The shell of a shielded RJ45 keystone jack joins plug, panel and rear doors electrically and carries their loads. Take x back from its 14.5 x 16.1 mm face, y up and z across from the face's centre.

It fits a 14.8 x 19.3 opening in 1.5 plate, and takes an IEC 60603-7 plug that stops at x 8.45 and latches at x 2.4. From behind come a contact carrier (10.5 wide, up to y 6.95; 12.5 wide at its rails, y 2.5 to 3.6, and behind x 8.5 down to y -2.6), side springs 2.4 wide at y -0.7, z ±6.38, and a 12.6 x 14.1 board, front at x 11.8. A housing's barbs catch at x 12.5, up to 4.4 wide, out to z ±6.9. A panel latch 9.0 wide has a foot 0.8 thick and 10.6 wide on top. Door stubs of 1.3 turn at x 13.9, y ±8.7, from z ±6.6 outward. Loads: 75 N plug pull, 120 N forward through the board, 70 N a stub. 500,000 a year.

One conductive piece has to hold the panel, the plug's latch and four hinge stubs, so I die-cast it in zinc and plate it with nickel. Slides from the front and the rear form the cavity and the bay, and leave side walls of 0.8 mm.

A lug 1.2 mm high ends at x 7.3 and the side shoulders start at 8.9, which gives 1.6 mm for the plate. The shoulders reach 0.9 mm past the opening on each side. Where the two slides meet, they leave the plug's catch: two shoulders of 1.1 x 1.2 mm, at 75 / 2.64 = 28 MPa.

The board seats on side ledges about 0.6 mm wide, which keep the metal away from its solder joints. Windows from x 11.3 to 12.6 take the barbs. The hinge sockets, 1.4 mm across, are cast open toward the front so that the doors can hang in them; their lips are then staked over the stubs.

CAD program (CadQuery, mm):

```python
"""Body."""

from math import cos, radians, tan
import cadquery as cq

DRAFT = 0.6
LEAN = tan(radians(DRAFT))
CAST_R, PLAY = 0.3, 0.1
FACE_W, FACE_H, BODY_L = 14.5, 16.1, 15.3
DECK = FACE_H / 2
LUG_FRONT, LUG_CREST, LUG_BACK = 4.7, 6.7, 7.3
LUG_H, LUG_W = 1.2, 7.8
SHOULDER_X, SHOULDER_Z = 8.9, 8.3
SHOULDER_H, SHOULDER_R = 11.8, 1.4
SNAP_X, SNAP_END, SNAP_H = 11.3, 12.6, 4.8  # windows in the shoulders
FIELD_Y, FIELD_H, FIELD_W, FIELD_DEPTH = 5.4, 3.4, 11.8, 0.2  # sunk field in the face
JACK_W, JACK_H, JACK_TOP, JACK_DEPTH, JACK_DRAFT = 11.9, 6.8, 2.5, 8.45, 0.55
KEY_W, KEY_Y = 6.3, -5.9
TAB_W, TAB_Y, CATCH_X = 4.06, -7.1, 2.4
MOUTH_L, MOUTH_LAND = 1.6, 0.4  # metal guides the plug on all four sides this far; the lip slopes away from the contacts' bows
BAY_W, BAY_H, BAY_FRONT = 12.9, 14.4, 0.9
TAIL_ROOM_X, TAIL_ROOM_W, CARRIER_ROOM_W = 10.2, 11.4, 11.1  # the board's seats stay 1.4 from its pads
WAY_LOW, WAY_HIGH = 2.3, 3.7  # grooves for the carrier's rails
STOP_Y = -2.8  # below this the cavity ends in the plug's stops
PIVOT_X, PIVOT_Y, EAR_Z = 13.9, 8.7, 5.7
KNUCKLE_R, KNUCKLE_FOOT, KNUCKLE_FLAT = 1.4, 12.0, 12.3
SOCKET_D = 1.4
SOCKET_Z = 6.5
STAKED_MOUTH = 1.0
DOOR_W = 16.8
DOOR_Y = 10.1
DOOR_EDGE = 0.15
DOOR_FRONT = 12.1
TONGUE_X, NOTCH_Y, NOTCH_TOP = 13.4, 2.3, 3.5  # notches round the shoulders' tongues
LATCH_W = 9.0
LATCH_PLAY = 0.05
LIP_Y = 12.3
FOOT_X, FOOT_T, WING_W = 13.3, 0.8, 10.6
LEAF_W = 2.4
LEAF_Y = -0.7
BOARD_X = 11.8


def panel(x, low, high, half, way=1, radius=0):
    """A rectangle at x, facing +x or -x, from low to high in y and half to each side in z."""
    sketch = cq.Sketch().rect(high - low, 2 * half)
    if radius:
        sketch = sketch.vertices().fillet(radius)
    plane = cq.Plane((x, (low + high) / 2, 0), (0, 1, 0), (way, 0, 0))
    return cq.Workplane(plane).placeSketch(sketch)


def drafted(profile, width):
    """A profile on z = 0, drawn out to both sides with draft."""
    return profile.extrude(width / 2, taper=DRAFT).mirror("XY", union=True)


def plug_core():
    """The room that the plug fills; it has the standard's width at the stop, and draft from there to the mouth."""
    grow = tan(radians(JACK_DRAFT)) * JACK_DEPTH
    w, floor = JACK_W / 2 + grow, JACK_TOP - JACK_H - grow
    return (
        panel(0, floor, JACK_TOP, w).extrude(JACK_DEPTH, taper=JACK_DRAFT)
        .union(panel(0, KEY_Y, 0, KEY_W / 2).extrude(CATCH_X))
        .union(panel(0, TAB_Y, 0, TAB_W / 2).extrude(CATCH_X))
        .union(panel(0, FIELD_Y - FIELD_H / 2, FIELD_Y + FIELD_H / 2, FIELD_W / 2).extrude(FIELD_DEPTH))
    )


def bay_room(low, high, half, front):
    """One drafted room from the rear to its front."""
    return panel(BODY_L, low, high, half, -1, CAST_R).extrude(BODY_L - front, taper=DRAFT)


def bay_core():
    """The rooms that open to the rear."""
    y, z, groove = BAY_H / 2, BAY_W / 2, LEAF_W / 2 + CAST_R
    grow = LEAN * (BODY_L - CATCH_X)
    rooms = [(-y, y, z, BOARD_X),  # board and IDC housing
             (-y, y, TAIL_ROOM_W / 2, TAIL_ROOM_X),  # solder tails
             (STOP_Y, WAY_HIGH, z, JACK_DEPTH),  # comb
             (WAY_LOW, y, CARRIER_ROOM_W / 2, BAY_FRONT),  # carrier
             (WAY_LOW, WAY_HIGH, z, MOUTH_L),  # its rails
             (LEAF_Y - groove, LEAF_Y + groove, z, BAY_FRONT),  # shield springs
             (-y - grow / 2, 0, KEY_W / 2 + grow, CATCH_X)]  # the plug's latch
    land = JACK_TOP + MOUTH_LAND
    lip = [(0, WAY_LOW), (MOUTH_L, WAY_LOW), (MOUTH_L, land), (0, land + MOUTH_L)]
    core = bay_room(*rooms[0])
    for room in rooms[1:]:
        core = core.union(bay_room(*room))
    return core.cut(cq.Workplane("XY").polyline(lip).close().extrude(z, both=True))


def ear_cores():
    """The rooms between the ears: below for the door's web, above for the latch's foot and its wings."""
    seat, wing = LATCH_W / 2 + PLAY, WING_W / 2 + PLAY
    return (
        panel(BODY_L, -LIP_Y, -DECK, EAR_Z, -1).extrude(BODY_L - BOARD_X)
        .union(panel(BODY_L, DECK, LIP_Y, seat, -1).extrude(BODY_L - BOARD_X))
        .union(panel(BODY_L, DECK, DECK + FOOT_T + LATCH_PLAY, wing, -1).extrude(BODY_L - FOOT_X))
    )


def knuckle():
    bow = KNUCKLE_R * cos(radians(45))
    return (
        cq.Workplane("XY")
        .moveTo(KNUCKLE_FOOT, DECK - 0.3)
        .lineTo(BODY_L, DECK - 0.3)
        .lineTo(BODY_L, PIVOT_Y)
        .threePointArc((PIVOT_X + bow, PIVOT_Y + bow), (PIVOT_X, PIVOT_Y + KNUCKLE_R))
        .lineTo(KNUCKLE_FLAT, PIVOT_Y + KNUCKLE_R)
        .close()
    )


half = FACE_W / 2
edge = DECK - LEAN * half
body = (
    cq.Workplane("YZ")
    .polyline([(DECK, 0), (edge, half), (-edge, half), (-DECK, 0), (-edge, -half), (edge, -half)])
    .close()
    .extrude(BODY_L)
    .edges("|X and (<Z or >Z)").fillet(CAST_R)
    .faces("<X").edges().chamfer(DOOR_EDGE)
)

# fixed lug
lug = [(LUG_FRONT, -DECK + 0.2), (LUG_CREST, -DECK - LUG_H), (LUG_BACK, -DECK - LUG_H), (LUG_BACK, -DECK + 0.2)]
wedge = (
    drafted(cq.Workplane("XY").polyline(lug).close(), LUG_W)
    .faces("|Z").edges().filter(lambda e: e.Center().y < -DECK)
    .fillet(CAST_R)
)
body = body.union(wedge)

# hinge knuckles, parted into ears
knuckles = drafted(knuckle(), FACE_W)
body = body.union(knuckles).union(knuckles.mirror("XZ")).cut(ear_cores())

# side shoulders, each with a tongue between the doors
rim = [(SHOULDER_X, SHOULDER_H / 2), (DOOR_FRONT - 0.05, SHOULDER_H / 2), (DOOR_FRONT - 0.05, NOTCH_TOP - 0.1), (TONGUE_X, NOTCH_Y - 0.2)]
shoulder = (
    cq.Workplane("XY", origin=(0, 0, half))
    .polyline(rim + [(x, -y) for x, y in rim[::-1]])
    .close()
    .extrude(SHOULDER_Z - half)
    .edges("|Z and <X").fillet(SHOULDER_R)
    .faces(">Z").edges().chamfer(DOOR_EDGE)
)
body = body.union(shoulder).union(shoulder.mirror("XY"))
windows = (
    cq.Workplane("XY")
    .center((SNAP_X + SNAP_END) / 2, 0)
    .rect(SNAP_END - SNAP_X, SNAP_H)
    .extrude(DOOR_W, both=True)
)
body = body.cut(windows)

# pivot sockets: cast open to the front, their lips staked down over the doors' stubs
lip = DECK + STAKED_MOUTH
floor = PIVOT_Y - SOCKET_D / 2
mouth = [(BOARD_X, floor), (PIVOT_X, floor), (PIVOT_X, lip), (BOARD_X, lip)]
stake = [(BOARD_X, DECK), (KNUCKLE_FOOT + 0.4, lip), (PIVOT_X - 0.4, DOOR_Y), (BOARD_X, DOOR_Y)]
pocket = (
    cq.Workplane("XY", origin=(0, 0, SOCKET_Z))
    .moveTo(PIVOT_X, PIVOT_Y)
    .circle(SOCKET_D / 2)
    .extrude(half - SOCKET_Z)
)
for points in (mouth, stake):
    pocket = pocket.union(
        cq.Workplane("XY", origin=(0, 0, SOCKET_Z)).polyline(points).close().extrude(half - SOCKET_Z)
    )
for socket in (pocket, pocket.mirror("XZ")):
    body = body.cut(socket).cut(socket.mirror("XY"))

body = body.cut(plug_core()).cut(bay_core())

result = body
```
